To join a solid wire to a circuit board without stripping it, a data jack uses eight of these contacts, or 4,000,000 a year. The board is 1.6 mm thick, with a 0.9 mm plated hole for each. Wires of 22 to 26 AWG (conductors of 0.64 to 0.40 mm) are pressed down across the contact with up to 40 N each, until their centres lie 5.35 mm above the board. Neighbours stand at 2.4 mm pitch or more along a row with a plastic wall between them, and the cover over the wires comes down to 7.7 mm. The joint carries 1 A, must stay tight indoors from -10 to 60 °C, and is remade up to 20 times.

Cutting the insulation and then gripping the copper for years takes a springy slot, so this is a flat blade of phosphor bronze, 0.4 mm thick, stamped and tinned.

The slot is 0.32 mm wide, narrower than the thinnest conductor. That is 0.8 of the thickness, about the least a punch will do, and it gets a punch of its own because its width decides the joint. A mouth of 1.3 mm, tapering over 0.8 mm, centres the wire. The seated wire lies 0.75 mm below the mouth, in the parallel part.

The blade is 1.9 mm wide, which gives two tines of 0.79 mm and leaves 0.5 mm to the next blade. The slot runs 2.05 mm below the wire and ends round, so the tines can spread. They spring back only a little: at 0.6% strain, about the limit of hard bronze, each has moved 0.006 x 2.05² / (1.5 x 0.79) = 0.02 mm at the wire, while a 0.64 mm conductor asks for up to (0.64 - 0.32) / 2 = 0.16 mm. The rest is squashed copper and tines bent for good, so a slot that has held a thick wire may not grip a thin one. Straight tines can't avoid that at this height. To spring the whole 0.16 mm, tines of this width would have to run √(0.16 x 1.5 x 0.79 / 0.006) = 5.6 mm below the wire, which lies only 5.35 mm above the board. With the slot cut down to 1 mm above the board, tines of 0.47 mm would do it, but they would hold a 0.40 mm conductor with only 110,000 x 0.4 x 0.47³ x 0.04 / (4 x 4.35³) = 0.6 N, and a tinned contact wants at least 1 N. Tines that taper from 0.79 mm at the root of that longer slot to half as much at the wire bend 1.64 times as far for the same strain. On paper they would do both: they spring 1.64 x 0.006 x 4.35² / (1.5 x 0.79) = 0.16 mm, and hold the 0.40 mm conductor with 110,000 x 0.4 x 0.79³ x 0.04 / (1.64 x 4 x 4.35³) = 1.6 N. But they are about 16 times softer than the tines drawn here, and may splay on the insulation instead of cutting it, which only a trial can tell.

So, as drawn, the joint can be remade only with wire at least as thick as the thickest it has held, which falls short of 20 remakes with any wire from 22 to 26 AWG. The lead engineer must choose: accept this limit and state it in the jack's instructions, which suits a jack that is remade on the same cable; keep the jack to one gauge; or have tapered tines tried with 22 and 26 AWG wire.

Shoulders rest on the board and take the push: beside the 0.9 mm hole that is 40 / ((1.9 - 0.9) x 0.4) = 100 MPa. The tail is 0.65 mm wide and stands 0.5 mm out of the far side for solder.

The model, in CadQuery:

```python
"""IDC."""

import cadquery as cq

TAIL_L = 2.1
TAIL_W = 0.65
IDC_W = 1.9
IDC_L = 6.9
IDC_T = 0.4
IDC_SLOT, IDC_SLOT_L, IDC_MOUTH, IDC_MOUTH_L = 0.32, 3.6, 1.3, 0.8  # for 22 to 26 AWG


def idc_outline():
    """Half of the blade, from its tail to the root of its slot; the shoulder is at y = 0."""
    return [(TAIL_W / 2 - 0.1, -TAIL_L), (TAIL_W / 2, 0.3 - TAIL_L), (TAIL_W / 2, 0), (IDC_W / 2, 0), (IDC_W / 2, IDC_L), (IDC_MOUTH / 2, IDC_L),
            (IDC_SLOT / 2, IDC_L - IDC_MOUTH_L), (IDC_SLOT / 2, IDC_L - IDC_SLOT_L)]


slot_root = (
    cq.Workplane("XY")
    .center(0, IDC_L - IDC_SLOT_L)
    .circle(IDC_SLOT / 2)
    .extrude(IDC_T, both=True)
)

idc = (
    cq.Workplane("XY")
    .polyline(idc_outline() + [(-x, y) for x, y in idc_outline()[::-1]])
    .close()
    .extrude(IDC_T / 2, both=True)
    .cut(slot_root)
)

result = idc
```
